- Shuts the open rear of a treadmill's motor hood above the belt, so that fingers, laces and straps can't reach the rollers and drive.
- Heights are from the floor. The belt's top is at 150 mm; it is 500 wide and runs rearward, out from under the guard, at up to 3.2 km/h.
- The deck, with its top at 148, begins 31 mm behind the guard. Steel side covers, 170 high, begin 1 mm behind the guard and reach in to 268 mm from the belt's middle.
- Hood: formed ABS. Inside it is 811 mm wide at 154 and 806 at 206, where its flat top begins, with inside top corners of 27 mm radius. At its rear edge, where the guard sits flush, each side curves in: by 0.1 mm at the guard's front face and 0.6 at its rear face.
- The guard comes off with the hood.
- Motor and mains wiring lie in front of it, inside the hood, so it must not feed a fire.
- 60 a year; no load but a knock from a shoe.

The gap over the belt decides this part. It is 4 mm: too small for a fingertip, yet clear of a belt that flutters a little. So the lower edge is at 154 mm and the guard is 52 mm high. A lace or a 2 mm strap would fit through the gap, but the belt runs out from under the guard and carries them away from it.

Beside the belt, a flat wall alone leaves a way in. Between the belt's edge, 250 mm from the middle, and the side cover at 268, a hole 18 mm wide and 31 long is open in front of the deck on each side, and a finger can reach through it and under the wall to the roller and drive pulley. So the guard has a block at each side, 21 mm wide, 29 long and 14 high, bonded to its rear face from 245 to 266 mm from the middle, with the underside at 154. The blocks are sawn from thicker sheet of the same flame-retardant ABS. Each laps 5 mm over the belt and leaves 2 mm to the side cover and to the deck's front, too little for a finger. Past the belt's edge its underside is 6 mm above the deck's top: a fingertip gets about 10 mm into such a slot, and the drive pulley is over 30 mm from the deck's edge. A thin lace could be pushed into these gaps, but the belt beside them draws it rearward, not in.

For the rest, a flat wall is enough. It is routed from 5 mm flame-retardant ABS, the hood's own kind of plastic, so the two bond well and come off together. It must not be laser-cut: ABS melts and gives off hydrogen cyanide, and some flame retardants add acid fumes. The height, and the bond along the hood's top, keep a strip 810 mm long from bowing down on to the belt; the thickness keeps its lower edge from being pushed in when a shoe knocks it.

Its ends lean in with the hood's sides, from 810 mm at the bottom to 805 at the top, which leaves about 0.6 mm each side for adhesive at the front face, but only 0.1 at the rear face, where the hood curves in. That is tight for a formed hood, so each guard is tried in its hood before bonding, and its ends are filed where they bind. The upper corners follow the hood's 27 mm radius. The lower ones are just broken with 2 mm.

The model, in FreeCAD:

```python
"""Hood guard. X runs across from the belt's middle, Y up from the floor, and Z forward into the hood from the guard's rear face."""

import math
import FreeCAD as App
import Part
from FreeCAD import Vector

BELT_T = 2
ROLLER_D = 70
ROLLER_Z = 113
COVER_BOTTOM = 15
HOOD_WIDTH = 832
HOOD_TOP = 209
HOOD_WALL = 3
HOOD_EDGE, HOOD_GUARD_T, HOOD_GUARD_GAP = 30, 5, 4
HOOD_BLOCK_XS, HOOD_BLOCK_L, HOOD_BLOCK_H = (245, 266), 29, 14  # from the belt's edge to the side cover, and back to the deck


def fillet_corners(plate, y, radius):
    """Round the plate's corners at height y, on the edges that run through its thickness."""
    edges = [e for e in plate.Edges
             if abs(e.CenterOfMass.z - HOOD_GUARD_T / 2) < 1e-3 and abs(e.CenterOfMass.y - y) < 1e-3]
    return plate.makeFillet(radius, edges)


low, top = ROLLER_Z + ROLLER_D / 2 + BELT_T + HOOD_GUARD_GAP, HOOD_TOP - HOOD_WALL
foot, head = [HOOD_WIDTH / 2 - HOOD_WALL - 0.7 - (z - COVER_BOTTOM) * math.tan(math.radians(3)) for z in (low, top)]

corners = [Vector(-foot, low, 0), Vector(foot, low, 0), Vector(head, top, 0), Vector(-head, top, 0)]
guard = Part.Face(Part.makePolygon(corners + corners[:1])).extrude(Vector(0, 0, HOOD_GUARD_T))
guard = fillet_corners(guard, low, 2)
guard = fillet_corners(guard, top, HOOD_EDGE - HOOD_WALL)

blocks = []
for s in (-1, 1):  # blocks bonded to the rear face, which keep fingers out beside the belt
    x0, x1 = sorted(s * x for x in HOOD_BLOCK_XS)
    blocks.append(Part.makeBox(x1 - x0, HOOD_BLOCK_H, HOOD_BLOCK_L, Vector(x0, low, -HOOD_BLOCK_L)))

result = guard.multiFuse(blocks).removeSplitter()
Part.show(result)
```
